- The filling opening of a drone's spray tank, to which a screw cap closes.
- Datum: the tank's flat outer face, at the centre of a round hole of 60 mm. The face stays flat out to 42 mm from the centre.
- The tank is HDPE with a 3 mm wall, too thin to hold a thread.
- Cap thread: M90 x 2, from 6 to 14.5 mm above the face.
- The cap presses a flat gasket ring, 80 mm inside and 88.2 mm outside, down on the neck. Its backing, from 83.5 to 87.6 mm in diameter, lies 19 mm above the face, and the gasket is 3 mm thick and should be squeezed by 1.
- Leave a wide way for a filling hose.
- The joint to the tank must stay tight against pesticides, sun and jolts with 20 L inside.
- 4,000 a year.

The joint to the tank decides the material. HDPE welds to HDPE, so the neck is spun against the tank and fused, with no seal or screws in the thin wall.

Its weld land runs from the hole's edge to a radius of 40 mm, about 10 mm wide and wholly on the flat face. A spigot of 59.4 mm enters the hole and centres the neck while it spins. Outside the land the underside slopes up, so the 90 mm collar never touches the tank's curved edge.

The collar's wall is about 4 mm, which leaves sound material under the thread. Its lip is level and stands at 17 mm, which squeezes the gasket from 3 mm to 2. The clear way is 54.6 mm.

The body is round and injection moulded. The thread is cut on a lathe afterwards, which spares the mould an unscrewing or split cavity.

CAD program (CadQuery, mm):

```python
"""Filler neck."""

import cadquery as cq

NECK_D = 90
FILLER_D = 60
WELD_R = 40
NECK_H = 19
NECK_FOOT = 2.5
NECK_CORE = 87.9
NECK_THREAD = (6, 14.5)
GASKET_T = 3
GASKET_SQUEEZE = 1

NECK_LIP = NECK_H - GASKET_T + GASKET_SQUEEZE

r, spigot, tip = NECK_D / 2, FILLER_D / 2 - 0.3, NECK_CORE / 2 - 0.3

profile = [
    (spigot - 2.4, -3),
    (spigot - 0.05, -3),
    (spigot, 0),
    (WELD_R, 0),
    (r + 0.05, NECK_FOOT),
    (r - 0.11, NECK_THREAD[1] - 1),
    (tip, NECK_THREAD[1]),
    (tip - 0.1, NECK_LIP),
    (r - 3.8, NECK_LIP),
    (r - 4, 5),
    (WELD_R - 1.5, 3.4),
    (spigot - 2.3, 3.4),
]

result = cq.Workplane("XZ").polyline(profile).close().revolve(360, (0, 0, 0), (0, 1, 0))
```
